This is the visible cover of a window cleaning robot, handled with wet hands; it also carries the lifting strap and lets out the fan's damp air, 4 l/s. Measured from the robot's centre and its resting pad, it stands on a 213 mm square chassis rim at height 21, takes screws from below at (±97, ±78) on height 46, and leaves trapezoid openings 87 mm wide at the foot and 62.4 mm at height 39.5 in front and rear, and one for the rope in the rear wall (+y) at x = 62, 20 mm wide and up to height 38; the strap's mounts pull on it with 70 N in all at (±6, ±54) and (0, ±92), and a 4 mm rope pin at (62, 96.5) with 150 N at height 39. Filler plugs sit at (35, -73) and (-35, 73), an M8 supply socket whose plug needs finger room at (71, 68), a 28 mm speaker at (-76, -33), and the fan duct's seal meets it at height 49.5. A button at (0, 76.5) and its lamp at (0, 85.5) work through the top from a board screwed on from below at (±9.5, 78.5) on height 52.2. The battery, 22 mm wide about (89.5, 0), is held down through its foam pad at height 51.9. Round the rope pin stands the chassis's rope guide, 20 mm wide inside and up to height 42. Yearly need: 50,000.

A large visible cover with many seats inside suits injection moulding, and ABS gives a good surface and enough toughness. The side walls are about 2.5 mm thick. The top is 3 mm, because it carries the strap, and has 1.2 mm ribs beneath.

Between the mounts, a recess of 84 x 88 mm and 8 mm depth lets fingers under the strap. Its 2 mm floor meets the duct's seal, and 21 slots of 2 x 8.5 mm let the air out: 339 mm², or 12 m/s at 4 l/s.

The mounts' screw bosses stand in cups with 1.8 mm floors and are screwed from inside, so no screw shows. The supply socket sits in a well 35 mm wide and 7 mm deep. A lip inside the chassis rim locates the foot. The rope pin's upper end stands in a ribbed boss reaching down to height 39.

The model, in CadQuery:

```python
"""Shell."""

import cadquery as cq
from math import radians, sqrt, tan

DRAFT = 0.6
WALL, THIN_WALL = 2.5, 2
LEAD_IN = 0.3
PILOT = 2.1
CLEAR = 2.9
BOSS = 5.6
SIDES = (-1, 1)
BODY, BODY_R = 213, 9
BAND_TOP = 21
SEAM = 0.2
FOOT_HALF, FLARE_HALF, FLARE_Z = 106.2, 105.2, 29
WALL_HALF, WALL_TOP = 104.8, 50
TIER_HALF, TIER_Z, TIER_TOP = 103.5, 52, 57
TOP_HALF, TOP = 101, 59.5
CEILING, RIB_Z = TOP - 3, 54  # the top carries the handle
INSIDE_HALF, LIP_HALF, LIP_Z = 103.3, 104.3, 19.4
HOLLOW_W, HOLLOW_L, HOLLOW_R, HOLLOW_Z, HOLLOW_SLOPE = 84, 88, 16, 51.5, 20  # finger recess
VENT_R, VENT_L, VENT_FROM, VENT_PITCH, VENTS = 26.25, 8.5, 175, 9.5, 21  # in the recess's floor, toward the front, while the fan blows into its duct at the rear, so that the air passes the motor
SLOT_W, SPEAKER_PITCH = 2, 4.2
SPEAKER_AT, SPEAKER_Z = (-76, -33), 55.7
SHELL_SCREWS, SHELL_BOSS_Z = [(s * 97, t * 78) for s in SIDES for t in SIDES], 46
RIB, RIB_Y, BRACE_X, BRACE_Y = 1.2, 15, 19, 50
FORKS = {"inlet": (36, 53.5, 3.8, 51), "button": (-26, 62.5, 4.2, 47), "speaker": (-72, -57, 1.4, 49.5)}  # hold the shell's three leads: x, y, gap, foot
MOUNT_FOOT = 55.5
STRAP_PIN_Y = 54
STRAP_PINS = [(s * 6, STRAP_PIN_Y) for s in SIDES]
MOUNT_SCREWS = [*STRAP_PINS, (0, 92)]
BUTTON_Y = 76.5
LIGHT_Y, LIGHT_W, LIGHT_L = 85.5, 9, 2.2
KEY_BOARD_Z = 51.4
KEY_BOARD_T = 0.8
KEY_SCREW_X = 9.5
KEY_BOARD_Y = 78.5
KEY_BOARD_TOP = KEY_BOARD_Z + KEY_BOARD_T
PANEL_BASE = 87
PANEL_HEAD = 62.4
PANEL_TOP = 39.5
FLANGE_Y = 102.2
WELL_AT, WELL_D, WELL_Z, WELL_FLOOR = (71, 68), 35, 52.5, 2
ANCHOR_AT, ANCHOR_Z, ANCHOR_L = (62, 96.5), 17.6, 40
ROPE_Z1 = 39
ROPE_WAY = 20
BATTERY_X = 89.5
BATTERY_W = 22
BATTERY_H = 31
BATTERY_Z = 19.5
FILLER_AT = (35, -73)
FILLER_D = 10.4
PLUG_W = 17
PLUG_L = 28
PLUG_Z = 57
PLUG_FLOOR = 1.5
SCOOP_W, SCOOP_L, SCOOP_UNDER, SCOOP_DEEP = 14, 12, 6, 1.5  # for a fingertip, under the plug's end
SPEAKER_D = 28  # outside diameter
DC_BUSH = 8
DC_FLAT = 3.6


def trapezoid(base, head, z0, z1, y0, y1, x=0, more=0, r=0.6):
    """Stands on z0, and is grown by more at its flanks and head; reaches from y0 to y1 toward the front."""
    lean = (base - head) / 2 / (z1 - z0)
    half = base / 2 + more * sqrt(1 + lean ** 2)
    top = half - lean * (z1 + more - z0)
    return (
        cq.Workplane("XZ", origin=(x, -y0, 0))
        .polyline([(-half, z0), (half, z0), (top, z1 + more), (-top, z1 + more)])
        .close()
        .extrude(y1 - y0)
        .edges("|Y and >Z")
        .fillet(r)
    )


def prism(oblong, z0, z1, draft=DRAFT):
    """Extrudes an oblong (width, length, corner radius, x, y) from z0 to z1; it narrows on the way by the draft."""
    w, l, r, x, y = oblong
    sketch = cq.Sketch().rect(w, l)
    if r:
        sketch = sketch.vertices().fillet(r)
    return cq.Workplane("XY", origin=(x, y, z0)).placeSketch(sketch).extrude(z1 - z0, taper=draft)


def boss(d, at, z0, z1, draft=DRAFT):
    """A round boss that is d across at z0, and narrows toward z1 by the draft."""
    tip = d / 2 - abs(z1 - z0) * tan(radians(draft))
    return (
        cq.Workplane("XZ", origin=(*at, 0))
        .polyline([(0, z0), (d / 2, z0), (tip, z1), (0, z1)])
        .close()
        .revolve(360, (0, 0), (0, 1))
    )


def bore(d, at, z0, z1, draft=0, lead=LEAD_IN):
    """A hole from its mouth at z0 to z1, with a lead-in."""
    hole = boss(d, at, z0, z1, draft)
    if lead:
        hole = hole.union(boss(d + 2 * lead, at, z0, z0 + (lead + 0.1) * (1 if z1 > z0 else -1), 45))
    return hole


def round_path(w, l, r):
    """The line round an oblong, from the middle of its +x side."""
    return (
        cq.Workplane("XY")
        .moveTo(w / 2, 0)
        .lineTo(w / 2, l / 2 - r)
        .tangentArcPoint((-r, r))
        .lineTo(r - w / 2, l / 2)
        .tangentArcPoint((-r, -r))
        .lineTo(-w / 2, r - l / 2)
        .tangentArcPoint((r, -r))
        .lineTo(w / 2 - r, -l / 2)
        .tangentArcPoint((r, r))
        .close()
    )


def half_turn(body):
    return body.rotate((0, 0, 0), (0, 0, 1), 180)


def plug_outline(more=0):
    """About the filler's axis; the long end is the tab."""
    x, y = FILLER_AT
    return PLUG_L + 2 * more, PLUG_W + 2 * more, 4 + more, x + (PLUG_L - PLUG_W) / 2, y


def scoop_outline(more=0):
    x, y = FILLER_AT
    end = PLUG_L - PLUG_W / 2
    return SCOOP_UNDER + SCOOP_L + 2 * more, SCOOP_W + 2 * more, 4 + more, x + end + (SCOOP_L - SCOOP_UNDER) / 2, y


def shell_notches(reach=BODY / 2 + 1):
    """Openings for the two nozzle panels and for the rope; the lip stops short of the panels' flanges."""
    lean = (PANEL_BASE - PANEL_HEAD) / (PANEL_TOP - BAND_TOP)
    panel = trapezoid(PANEL_BASE + 3 * lean, PANEL_HEAD, BAND_TOP - 3, PANEL_TOP, FLANGE_Y - 0.2, reach, more=0.15)
    rope = trapezoid(ROPE_WAY + 0.6, ROPE_WAY, BAND_TOP - 3, ROPE_Z1 - 1, FLANGE_Y - 0.2, reach, x=-ANCHOR_AT[0], r=3)
    return [panel, half_turn(panel), half_turn(rope)]


wall = (
    cq.Workplane("XZ")
    .polyline([
        (FLARE_HALF, FLARE_Z), (WALL_HALF, WALL_TOP), (TIER_HALF + 0.1, TIER_Z), (TIER_HALF, TIER_TOP), (TOP_HALF, TOP), (TOP_HALF - WALL, TOP),
        (TOP_HALF - WALL, CEILING), (TOP_HALF - 1, CEILING), (TIER_HALF - WALL, TIER_TOP - 1), (TIER_HALF - WALL + 0.1, TIER_Z - 0.4),
        (WALL_HALF - WALL, WALL_TOP - 0.4), (FLARE_HALF - WALL, FLARE_Z), (INSIDE_HALF, LIP_Z), (LIP_HALF, LIP_Z), (LIP_HALF + 0.05, BAND_TOP + SEAM), (FOOT_HALF, BAND_TOP + SEAM),
    ])
    .threePointArc((FLARE_HALF + 0.3, (BAND_TOP + FLARE_Z) / 2), (FLARE_HALF, FLARE_Z))
    .close()
)
corners = [
    wall.vertices(cq.selectors.NearestToPointSelector((x, 0, z))).val()
    for x, z in ((TIER_HALF, TIER_TOP), (TOP_HALF, TOP))
]
shell = (
    cq.Workplane("XZ")
    .add(wall.val().fillet2D(0.5, corners))
    .toPending()
    .sweep(round_path(BODY, BODY, BODY_R), transition="transformed")
)
shell = shell.union(prism((2 * TOP_HALF - WALL, 2 * TOP_HALF - WALL, 2.7, 0, 0), CEILING, TOP, 0))
shell = shell.union(prism((HOLLOW_W + 2.8, HOLLOW_L + 2.8, HOLLOW_R + 1.4, 0, 0), CEILING, HOLLOW_Z - THIN_WALL, HOLLOW_SLOPE))

for s in SIDES:  # ribs under the top; the two on the right hold the battery down
    for y in (s * BRACE_Y, s * RIB_Y):
        shell = shell.union(prism((2 * TOP_HALF + 2, RIB, 0, 0, y), CEILING, RIB_Z, 0))
    for t in SIDES:
        shell = shell.union(prism((RIB, TOP_HALF - HOLLOW_L / 2 + 5, 0, s * BRACE_X, t * (TOP_HALF + HOLLOW_L / 2 - 3) / 2), CEILING, RIB_Z, 0))
    shell = shell.union(prism((BATTERY_W + 2.6, RIB + 0.2, 0, BATTERY_X + 0.3, s * RIB_Y), CEILING, BATTERY_Z + BATTERY_H + 1.4))

# seats of the filler plugs
seat = prism(plug_outline(0.3 + PLUG_FLOOR), CEILING, PLUG_Z - PLUG_FLOOR, 0).union(
    prism(scoop_outline(PLUG_FLOOR), CEILING, PLUG_Z - SCOOP_DEEP - PLUG_FLOOR, 0)
)
shell = shell.union(seat).union(half_turn(seat))
for pocket in (
    prism(plug_outline(0.3), TOP, PLUG_Z, 1),
    prism(scoop_outline(), TOP, PLUG_Z - SCOOP_DEEP, 3),
    bore(FILLER_D + 1.6, FILLER_AT, PLUG_Z, PLUG_Z - PLUG_FLOOR),
):
    shell = shell.cut(pocket).cut(half_turn(pocket))

for x, y, gap, foot in FORKS.values():
    for s in SIDES:
        shell = shell.union(prism((4, RIB + 0.2, 0, x, y + s * (gap + RIB + 0.2) / 2), CEILING, foot))

hollow = prism((HOLLOW_W, HOLLOW_L, HOLLOW_R, 0, 0), TOP, HOLLOW_Z, HOLLOW_SLOPE)
shell = shell.cut(hollow.faces("<Z").edges().fillet(2.5))

for x, y in SHELL_SCREWS:
    shell = shell.union(prism((4, RIB, 0, x * (TOP_HALF - 0.5) / abs(x), y), CEILING, SHELL_BOSS_Z + 6))
    shell = shell.union(boss(BOSS + 0.4, (x, y), CEILING, SHELL_BOSS_Z))
    shell = shell.cut(bore(PILOT, (x, y), SHELL_BOSS_Z, SHELL_BOSS_Z + 11, DRAFT))

for at in [(s * x, s * y) for s in SIDES for x, y in MOUNT_SCREWS]:  # cups for the mounts' bosses
    shell = shell.union(boss(BOSS + 3.8, at, CEILING, MOUNT_FOOT - 1.8))
    shell = shell.cut(bore(BOSS + 0.3, at, TOP, MOUNT_FOOT, DRAFT))
    shell = shell.cut(bore(CLEAR, at, MOUNT_FOOT, MOUNT_FOOT - 1.8, lead=0))

for at in [(s * KEY_SCREW_X, KEY_BOARD_Y) for s in SIDES]:
    shell = shell.union(boss(BOSS, at, CEILING, KEY_BOARD_TOP))
    shell = shell.cut(bore(PILOT, at, KEY_BOARD_TOP, KEY_BOARD_Z + 6.7, DRAFT))

shell = shell.cut(bore(3.9, (0, BUTTON_Y), TOP, CEILING))
shell = shell.cut(prism((LIGHT_W + 0.3, LIGHT_L + 0.3, 0.6, 0, LIGHT_Y), TOP, CEILING, 0))

x, y = ANCHOR_AT
shell = shell.union(boss(8, ANCHOR_AT, CEILING, ROPE_Z1))
for rib in ((ROPE_WAY - 0.4, 1.4, 0, x, y), (1.4, TOP_HALF + 2 - y, 0, x, y + (TOP_HALF + 2 - y) / 2)):
    shell = shell.union(prism(rib, CEILING, ROPE_Z1))  # ribs to the wall, and into the chassis's guide
shell = shell.cut(bore(4.4, ANCHOR_AT, ROPE_Z1, ANCHOR_Z + ANCHOR_L + 0.5, 0.5))

shell = shell.union(boss(WELL_D + 3.6, WELL_AT, CEILING, WELL_Z - WELL_FLOOR))
shell = shell.cut(bore(WELL_D, WELL_AT, TOP, WELL_Z, 1, 0.5))
# A flat keeps the socket from turning.
bush_section = (
    cq.Sketch()
    .circle(DC_BUSH / 2 + 0.15)
    .push([(0, DC_FLAT + 0.15 + 1)])
    .rect(DC_BUSH, 2, mode="s")
    .reset()
)
shell = shell.cut(cq.Workplane("XY", origin=(*WELL_AT, WELL_Z)).placeSketch(bush_section).extrude(-WELL_FLOOR))

shell = shell.union(boss(SPEAKER_D + 3.2, SPEAKER_AT, CEILING, SPEAKER_Z - 1.8, 0))
shell = shell.cut(bore(SPEAKER_D + 0.3, SPEAKER_AT, SPEAKER_Z - 1.8, SPEAKER_Z))
shell = shell.cut(bore(SPEAKER_D - 4, SPEAKER_AT, SPEAKER_Z, CEILING, lead=0))
for k in range(-2, 3):
    shell = shell.cut(
        cq.Workplane("XY", origin=(SPEAKER_AT[0] + k * SPEAKER_PITCH, SPEAKER_AT[1], TOP))
        .slot2D(21 - 2 * k * k, SLOT_W, 90)
        .extrude(CEILING - TOP)
    )

shell = shell.cut(
    cq.Workplane("XY", origin=(0, 0, HOLLOW_Z))
    .polarArray(VENT_R, VENT_FROM, VENT_PITCH, VENTS, fill=False)
    .slot2D(VENT_L, SLOT_W)
    .extrude(-THIN_WALL)
)

for notch in shell_notches():
    shell = shell.cut(notch)

result = shell
```
